Task: the pinion on the servo motor that turns a robot about its vertical axis.

Distances count from the motor's flange face. The shaft is 32 mm thick, has a shoulder at 4 mm and ends at 56 mm. It carries a 10 mm wide key and an M12 end thread. A screwed disc will press on the pinion's outer end at 61 mm and clamp it against the shoulder; its stem enters the bore.

The mating wheel has module 2.5, 90 teeth, a 20° pressure angle and a 20 mm face between 40 and 60 mm. The centres are 142.5 mm apart. The pinion goes in with the motor, through a 72 mm hole.

It carries 30 N m continuously and 50 N m at peak, in both directions, at up to 3,813 rpm in grease. Play at the teeth costs accuracy. 1,500 a year.

The centre distance and module leave 24 teeth, 60 mm on the pitch circle and 65 mm over the tips, which clears the 72 mm hole.

At 3,813 rpm the teeth run at 12 m/s and reverse constantly, so the pinion is 16MnCr5: turned, hobbed, case-hardened and ground. Peak tooth force is 50 / 0.030 = 1,667 N. Over a 20 mm face, with a form factor of 0.34, that is about 98 MPa at the root, which is low for this steel.

The teeth are 22 mm wide, from 39 to 61 mm, and overlap the wheel by 1 mm at each side. A 50 mm hub fills the space back to the shaft's shoulder. It is smaller than the 53.75 mm root circle, so the hob runs out freely.

The keyway is cut 0.06 mm over size, so the pinion still slides over its key after hardening. The bore runs right through, open for the disc's stem.

The model, in build123d:

```python
"""J1 pinion."""

import math
from collections import namedtuple
from build123d import *

STOCK = 3  # on machined faces of castings
PRESS = 0.02  # interference of a keyed gear that is warmed and shrunk on
LEAD, SMALL_LEAD = 0.5, 0.3  # lead-in chamfers
KEYWAY_D10 = 0.06  # a motor pinion's keyway is so much over size (DIN 6885, D10), and still slides over the motor's key when hardened
PITCH = {4: 0.7, 5: 0.8, 6: 1, 8: 1.25, 10: 1.5, 12: 1.75, 16: 2, 20: 2.5}
TAP_DRILL = {4: 3.3, 5: 4.2, 6: 5, 8: 6.8, 10: 8.5, 12: 10.2, 16: 14, 20: 17.5}
CLEARANCE = {4: 4.5, 5: 5.5, 6: 6.6, 8: 9, 10: 11, 12: 13.5, 16: 17.5, 20: 24}
COUNTERBORE = {4: 8, 5: 10, 6: 11, 8: 15, 10: 18, 12: 20, 16: 26, 20: 40}
DRILL_POINT = 140
O = (0, 0)


def polar(r, angle, centre=O):
    return (centre[0] + r * math.cos(math.radians(angle)), centre[1] + r * math.sin(math.radians(angle)))


def circle_of(count, pcd, first=0, centre=O, without=()):
    return [polar(pcd / 2, first + k * 360 / count, centre) for k in range(count) if k not in without]


def corners(a0, a1, b0, b1):
    return [(a0, b0), (a1, b0), (a1, b1), (a0, b1)]


Motor = namedtuple("Motor", "name kg square spigot pcd bolt flange stator brake cap_d cap shaft reach key end_screw plug")
LARGE = Motor("AC servo motor 200 V 5.5 kW, 30 N m at stall on 38 A, to 4000 rpm, 90 V brake, absolute encoder",
              28, 174, 114.3, 200, 12, 16, 150, 41, 104, 62, 32, 56, 10, 12, "M40")
MEDIUM = Motor("AC servo motor 200 V 2.5 kW, 12 N m at stall on 15 A, to 4000 rpm, 90 V brake, absolute encoder",
               12, 130, 110, 145, 8, 13, 115, 38, 84, 48, 24, 32, 8, 10, "M23")
SMALL = Motor("AC servo motor 200 V 1 kW, 4 N m at stall on 6.3 A, to 5000 rpm, 450 N at the shaft's end, 90 V brake, absolute encoder",
              5.3, 90, 80, 100, 6, 10, 102, 33, 58, 45, 19, 40, 6, 6, "M17")
MOTOR_COLLAR = 4
Gear = namedtuple("Gear", "module teeth")
J1_PINION, J1_WHEEL = Gear(2.5, 24), Gear(2.5, 90)
J3_PINION, J3_WHEEL = Gear(2, 26), Gear(2, 86)
J4_PINION, J4_WHEEL = Gear(1.5, 30), Gear(1.5, 50)
WRIST_GEAR = Gear(1.5, 40)
BACKLASH = 0.08
J4_WHEEL_AT = 126
STUB = 10
SHAFT = 12
TUBE = 25
BIG_TUBE = 35
Key = namedtuple("Key", "width height depth length")  # DIN 6885, with the depth of the keyseat; the tubes take the low form, which spares their walls
KEYS = {STUB: Key(3, 3, 1.8, 12), SHAFT: Key(4, 4, 2.5, 12), **dict.fromkeys([TUBE, BIG_TUBE], Key(5, 3, 1.9, 10))}
J1_PILOT = 96
J3_PILOT = 70
ADD, CUT = Mode.ADD, Mode.SUBTRACT
WAYS = {"+X": (1, 0, 0), "-X": (-1, 0, 0), "+Y": (0, 1, 0), "-Y": (0, -1, 0), "+Z": (0, 0, 1), "-Z": (0, 0, -1)}


def point(axis, level, place=O):
    a, b = place
    return {"X": (level, a, b), "Y": (a, level, b), "Z": (a, b, level)}[axis[-1]]


def across(axis, level):
    return {"X": Plane.YZ.offset(level), "Y": Plane.XZ.offset(-level), "Z": Plane.XY.offset(level)}[axis]


def facing(way, level, place=O):
    """A location on a face, with its z along way."""
    return Plane(point(way, level, place), (0, 1, 0) if way[1] == "X" else (1, 0, 0), WAYS[way]).location


def prism(axis, outline, lo, hi, r=0, edge=0, mode=ADD):
    """An extruded outline. r rounds its corners (a third number of a corner overrides it), edge its two rims."""
    with BuildPart(mode=Mode.PRIVATE) as feature:
        with BuildSketch(across(axis, lo)) as sketch:
            Polygon(*[p[:2] for p in outline], align=None)
            for a, b, radius in [(*p, r)[:3] for p in outline]:
                if radius:
                    fillet(sketch.vertices().sort_by_distance((a, b))[0], radius)
        extrude(amount=hi - lo, dir=WAYS["+" + axis])
        if edge:
            rims = feature.edges().group_by(Axis((0, 0, 0), WAYS["+" + axis]))
            fillet(rims[0] + rims[-1], edge)
    return add(feature.part, mode=mode)


def turned(axis, profile, place=O, mode=ADD):
    """A revolved profile of (radius, level) or (radius, level, corner radius)."""
    with BuildPart(mode=Mode.PRIVATE) as feature:
        with BuildSketch(Plane.XZ) as sketch:
            Polygon(*dict.fromkeys(p[:2] for p in profile), align=None)
            for r, level, radius in [p for p in profile if len(p) == 3]:
                fillet(sketch.vertices().sort_by_distance((r, level))[0], radius)
        revolve(axis=Axis.Z)
    return add(facing("+" + axis, 0, place) * feature.part, mode=mode)


Cut = namedtuple("Cut", "kind note way level places d depth inner", defaults=(0,))


def spot(note, way, level, places, d, inner=0, over=STOCK + 1):
    """A round face, cleared from over above it; inner is left standing, or is open already."""
    return Cut("spot", note, way, level, places, d, over, inner)


def drilled(note, way, level, places, d, depth):
    return Cut("drill", note, way, level, places, d, depth)


def tapped(note, way, level, places, d, depth):
    return Cut("tap", note, way, level, places, d, depth, TAP_DRILL[d])


def pilot_depth(cut):
    return cut.depth + {"tap": 2 * PITCH.get(cut.d, 0), "ream": 1, "drill": 0}[cut.kind]


def cut_profile(cut):
    r, inner, depth = cut.d / 2, cut.inner / 2, cut.depth
    if cut.kind == "spot":
        return corners(inner, r, 0, depth)
    if cut.kind in ("pocket", "register", "groove", "back"):
        return corners(inner if cut.kind == "groove" else 0, r, -depth, 0)
    if cut.kind == "seat":
        return [(0, -depth), (r, -depth), (r, -LEAD), (r + LEAD, 0), (0, 0)]
    pilot, end = inner or r, pilot_depth(cut)
    return [(0, -end - pilot / math.tan(math.radians(DRILL_POINT / 2))), (pilot, -end), (pilot, -depth), (r, -depth), (r, 0), (0, 0)]


def machine(cuts):
    tools = []
    for cut in cuts:
        if cut.kind == "flat":
            tools.append(prism(cut.way[1], cut.places, *sorted((cut.level, cut.level + sum(WAYS[cut.way]) * cut.depth)), mode=Mode.PRIVATE))
        elif cut.kind == "vee":
            start, end = (Vector(point(cut.way, cut.level, place)) for place in cut.places)
            with BuildSketch(Plane(start, WAYS[cut.way], end - start)) as section:
                Polygon((-cut.depth, 0), (0, -cut.d / 2), (0, cut.d / 2), align=None)
            tools += [extrude(section.sketch, (end - start).length),
                      facing(cut.way, cut.level, cut.places[1]) * turned("Z", [(0, -cut.depth), (cut.d / 2, 0), (0, 0)], mode=Mode.PRIVATE)]
        elif cut.kind in ("slot", "fitting slot"):
            with BuildSketch(across(cut.way[1], cut.level)) as slot:
                SlotArc(Edge.make_line(*cut.places), cut.d)
            tools.append(extrude(slot.sketch, -cut.depth, dir=WAYS[cut.way], mode=Mode.PRIVATE))
        else:
            tool = turned("Z", cut_profile(cut), mode=Mode.PRIVATE)
            tools += [facing(cut.way, cut.level, place) * tool for place in cut.places]
    if tools:
        add(tools, mode=CUT)


def stepped(outside, inside=(), lead=LEAD):
    """The two contours of a turned piece, from steps (diameter, from, to), with every outer corner chamfered."""
    def contour(steps, sign):
        points = []
        for k, (d, z0, z1) in enumerate(steps):
            r = d / 2
            proud = [not 0 <= n < len(steps) or sign * (d - steps[n][0]) > 2 * lead for n in (k - 1, k + 1)]
            points += [(r - sign * lead, z0), (r, z0 + lead)] if d and proud[0] else [(r, z0)]
            points += [(r, z1 - lead), (r - sign * lead, z1)] if d and proud[1] else [(r, z1)]
        return points
    return contour(outside, 1), contour(inside or [(0, outside[0][1], outside[-1][2])], -1)


def lathe_body(contours):
    turned("Z", contours[0] + contours[1][::-1])


def flank(module, teeth, dedendum):
    """Root, then three points of an involute flank of 20 degrees, as (radius, half the tooth's angle)."""
    pitch = module * teeth / 2
    base, root, tip = pitch * math.cos(math.radians(20)), pitch - dedendum * module, pitch + module
    involute = lambda r: math.tan(math.acos(base / r)) - math.acos(base / r)
    half = lambda r: math.degrees((math.pi * module / 2 - BACKLASH) / (2 * pitch) + involute(pitch) - involute(r))
    start = max(base, root + 0.25 * module)
    return [(root, half(start) + math.degrees(0.1 * module / root)), *[(r, half(r)) for r in (start, pitch, tip)]]


def tooth_gap(module, teeth, dedendum=1.25):
    """One side of the gap that lies on the x axis, from the root out past the tip."""
    side = [polar(r, 180 / teeth - half) for r, half in flank(module, teeth, dedendum)]
    return side + [(side[-1][0] + module / 2, side[-1][1] + module / 3)]


def gap_sketch(side, plane=Plane.XY):
    other = [(x, -y) for x, y in side]
    with BuildSketch(plane) as gap:
        with BuildLine():
            Polyline(side[1], side[0], other[0], other[1])
            ThreePointArc(*other[1:4])
            Polyline(other[3], other[4], side[4], side[3])
            ThreePointArc(*side[3:0:-1])
        make_face()
    return gap.sketch


def tip_d(gear):
    return gear.module * (gear.teeth + 2) - 0.05


def spur_teeth(gear, z0, z1):
    """Cuts the teeth; one of them lies on the x axis."""
    gap = extrude(gap_sketch(tooth_gap(*gear), Plane.XY.offset(z0)), z1 - z0, dir=(0, 0, 1), mode=Mode.PRIVATE)
    with PolarLocations(0, gear.teeth, 180 / gear.teeth):
        add(gap, mode=CUT)


def key_top(bore, width):
    return bore / 2 + {3: 1.2, 4: 1.5, 5: 1.1, 6: 2.5, 8: 3, 10: 3}[width]  # DIN 6885


def keyway(bore, width, z0, z1, over=0):
    prism("Z", corners(0, key_top(bore, width) + 0.3, -(width + over) / 2, (width + over) / 2), z0, z1, mode=CUT)


REAR_BEARING = 119
Pinion = namedtuple("Pinion", "gear motor hub start end face")
PINIONS = {"J1": Pinion(J1_PINION, LARGE, 50, 39, 61, 61), "J3": Pinion(J3_PINION, MEDIUM, 44, 23, 39, 39), "J4": Pinion(J4_PINION, SMALL, 38, 42, 54, 42),
           "J5": Pinion(WRIST_GEAR, SMALL, 32, 18, 30, 42), "J6": Pinion(WRIST_GEAR, SMALL, 32, 30, 42, 42)}
Spur = namedtuple("Spur", "gear teeth_at outside inside key cuts lead key_over", defaults=(0, (), LEAD, 0))
WHEEL_SCREWS = {"J1": (6, circle_of(6, 112)), "J3": (6, circle_of(6, 86)), "J4": (4, circle_of(6, 56))}
WHEEL_WEB, J4_GEAR_WEB, J4_GEAR_LENGTH, GEAR_WIDTH, SHAFT_GEAR_LENGTH = 7, 15.5, 20, 10, 14
TUBE_GEAR_LENGTH = 13
DRIVE_GEAR_LENGTH = 11
J4_GEAR_LIP = J4_WHEEL_AT - REAR_BEARING + 7  # it shuts the drive tube's rear bearing in against the reducer's input


def motor_pinion(p):
    outside = [(p.hub, MOTOR_COLLAR, p.start), (tip_d(p.gear), p.start, p.end)] + [(p.hub, p.end, p.face)] * (p.face > p.end)
    inside = [(p.motor.shaft, MOTOR_COLLAR, p.face)] + [(p.motor.shaft + 9, p.face, p.end)] * (p.face < p.end)
    return Spur(p.gear, (p.start, p.end), outside, inside, p.motor.key, key_over=KEYWAY_D10)


def centre_gear(axis, gear, width, bore, dish):
    return Spur(gear, (0, width), [(tip_d(gear), 0, width)], [(bore, 0, WHEEL_WEB), (dish, WHEEL_WEB, width)],
                cuts=[drilled("sleeve screws", "+Z", WHEEL_WEB, WHEEL_SCREWS[axis][1], CLEARANCE[6], WHEEL_WEB + 1)])


def gear_for_tube(bore, length, cuts=()):
    teeth = (length - GEAR_WIDTH, length)
    return Spur(WRIST_GEAR, teeth, [(bore + 11, 0, teeth[0]), (tip_d(WRIST_GEAR), *teeth)], [(bore - PRESS, 0, length)], KEYS[bore].width, cuts)


def gear_for_shaft(length):
    return Spur(WRIST_GEAR, (0, GEAR_WIDTH), [(tip_d(WRIST_GEAR), 0, GEAR_WIDTH), (22, GEAR_WIDTH, length - 1), (15.5, length - 1, length)],
                [(SHAFT, 0, length)], KEYS[SHAFT].width, lead=SMALL_LEAD)


SPURS = {
    **{f"{axis} pinion": motor_pinion(p) for axis, p in PINIONS.items()},
    "J1 centre gear": centre_gear("J1", J1_WHEEL, 20, J1_PILOT, 196),
    "J3 centre gear": centre_gear("J3", J3_WHEEL, 14, J3_PILOT, 148),
    "J4 gear": Spur(J4_WHEEL, (GEAR_WIDTH, J4_GEAR_LENGTH), [(66, 0, GEAR_WIDTH), (tip_d(J4_WHEEL), GEAR_WIDTH, J4_GEAR_LENGTH)],
                    [(47, 0, J4_GEAR_LIP), (43, J4_GEAR_LIP, J4_GEAR_LENGTH)],
                    cuts=[spot("screw seats", "+Z", J4_GEAR_WEB, WHEEL_SCREWS["J4"][1], COUNTERBORE[4], over=J4_GEAR_LENGTH - J4_GEAR_WEB),
                          drilled("sleeve screws", "+Z", J4_GEAR_WEB, WHEEL_SCREWS["J4"][1], CLEARANCE[4], J4_GEAR_WEB + 0.5)]),
    "Drive gear": gear_for_tube(BIG_TUBE, DRIVE_GEAR_LENGTH),
    "Tube gear": gear_for_tube(TUBE, TUBE_GEAR_LENGTH, [tapped("puller threads", "+Z", TUBE_GEAR_LENGTH, circle_of(2, 42, 90), 5, GEAR_WIDTH + 2)]),
    "Shaft gear": gear_for_shaft(SHAFT_GEAR_LENGTH),
}
name = "J1 pinion"

spur = SPURS[name]
with BuildPart() as gear:
    lathe_body(stepped(spur.outside, spur.inside, spur.lead))
    if spur.key:
        keyway(spur.inside[0][0], spur.key, *spur.inside[0][1:], spur.key_over)
    machine(spur.cuts)
    spur_teeth(spur.gear, *spur.teeth_at)

result = gear.part
```
